Inside the door of an electrical panel, a circuit directory card of 145 x 143 mm, 0.25 mm thick, sits behind a clear vinyl window 0.25 mm thick, which stops 3.5 mm short of the card's top edge. Needed is the border that joins this window to the painted steel door and leaves the card loose, so that it can be bent out at the top for rewriting. The card's centre is the datum; the border may use a field of 180 x 180 mm about it. Hands pull the card out a few times a year, indoors at up to 40 °C. Volume: 4,000 a year.

The border has to stick to paint on one side and be welded to vinyl on the other. Self-adhesive PVC does both, since it heat-seals to the window, and a simple die cuts it from sheet.

The opening is 146 x 144 mm, 0.5 mm clear of the card all round. A thickness of 0.4 mm holds the window 0.15 mm above the card, so that the card isn't pinched.

The frame is 3.5 mm wide on every side, enough for the heat seal along the bottom and sides, and measures 153 x 151 mm outside. The outer corners are rounded to 1 mm, so that they don't lift when a hand brushes past.

CAD program (CadQuery, mm):

```python
"""Pouch rim. The pouch's self-adhesive border."""

import cadquery as cq

CARD = (145, 143, 0.25)
POUCH_RIM = 3.5
POUCH_RIM_T = 0.4
CARD_PLAY = 0.5
POUCH_W, POUCH_L = (size + 2 * (CARD_PLAY + POUCH_RIM) for size in CARD[:2])

result = (
    cq.Workplane("XY")
    .rect(POUCH_W, POUCH_L)
    .extrude(POUCH_RIM_T)
    .edges("|Z")
    .fillet(1)
    .cut(
        cq.Workplane("XY")
        .rect(POUCH_W - 2 * POUCH_RIM, POUCH_L - 2 * POUCH_RIM)
        .extrude(POUCH_RIM_T)
    )
)
```
